Please design the floor that a plane's battery is strapped to. Lengths run aft from the front former's rear face, heights from the pod's axis.

The bay is 208 mm long between two formers. Each has two openings, 10.2 wide and 3.2 high, 20 mm either side of the middle, for a floor whose underside is 26 below the axis. Foam ledges support that underside from 24 mm outward on both sides. The bore's radius is 45.

The battery is 74 wide, 86 long and weighs 580 g; it stands at 2 mm and can slide 30 aft for trim. Two straps, 20 wide and 1.2 thick, go round it and the floor. The ledges are cut away for straps at 29, 71 and 109. On the starboard edge an upright plate, 3 mm thick with its outer face 34 from the middle, has 10 mm tabs at 138 and 178. Worst load is 23 N, at 4 g. One per plane, 3,000 a year.

At 26 mm below the axis the bore is 73 mm wide, so the tray is 68 mm wide and rests about 10 mm on each ledge. The ledges carry the 23 N, and the plywood only bridges 48 mm between them; 3 mm is plenty and fits the formers' openings. Laser cutting needs no tool.

1. Two tabs at each end, 10 mm wide and 3 mm long, lock it to both formers.
2. Three pairs of notches, 22 mm long and 4 mm deep, narrow it to 60 mm for the straps. They keep the straps from creeping and give them room in the bore. The front two places serve the battery when it is forward, the rear two when it has slid aft.
3. Two slots in the starboard edge, 3 mm deep, take the upright plate's tabs.
4. Four windows of 36 × 42 mm remove about two fifths of the wood. They leave 8 mm cross bars and 16 mm side rails, 12 mm at the notches.

The model, in CadQuery:

```python
"""Battery tray. x to port, y aft, z up from its underside, which lies 26 below the pod's axis; the front former's rear face is at y = -113."""

import cadquery as cq

PLY = 3  # all plywood
FORMER_FRONT = -113
FORMER_REAR = 95
TRAY_W = 68
TRAY_WAIST = 60
TRAY_TAB_X = 20
TAB_W = 10
WALL_TABS = (25, 65)
STRAP_PLACES = (-84, -42, -4)
STRAP_W = 20
TAB_SLOT = TAB_W + 0.2

length, middle = FORMER_REAR - FORMER_FRONT, (FORMER_FRONT + FORMER_REAR) / 2

windows = (
    cq.Workplane("XY", origin=(0, middle, 0))
    .rarray(1, (length - 8) / 4, 1, 4)
    .rect(36, (length - 8) / 4 - 8)
    .extrude(PLY)
    .edges("|Z")
    .fillet(8)
)

# waists for the straps
waists = (
    cq.Workplane("XY")
    .pushPoints([(x, y) for y in STRAP_PLACES for x in (-TRAY_W / 2, TRAY_W / 2)])
    .rect(TRAY_W - TRAY_WAIST, STRAP_W + 2)
    .extrude(PLY)
    .edges("|Z")
    .fillet(1)
)

wall_slots = (
    cq.Workplane("XY")
    .pushPoints([(-TRAY_W / 2, y) for y in WALL_TABS])
    .rect(2 * PLY, TAB_SLOT)
    .extrude(PLY)
)

tray = (
    cq.Workplane("XY", origin=(0, middle, 0))
    .rect(TRAY_W, length)
    .extrude(PLY)
    .pushPoints([(-TRAY_TAB_X, 0), (TRAY_TAB_X, 0)])
    .rect(TAB_W, length + 2 * PLY)
    .extrude(PLY)
    .cut(windows)
    .cut(waists)
    .cut(wall_slots)
)

result = tray
```
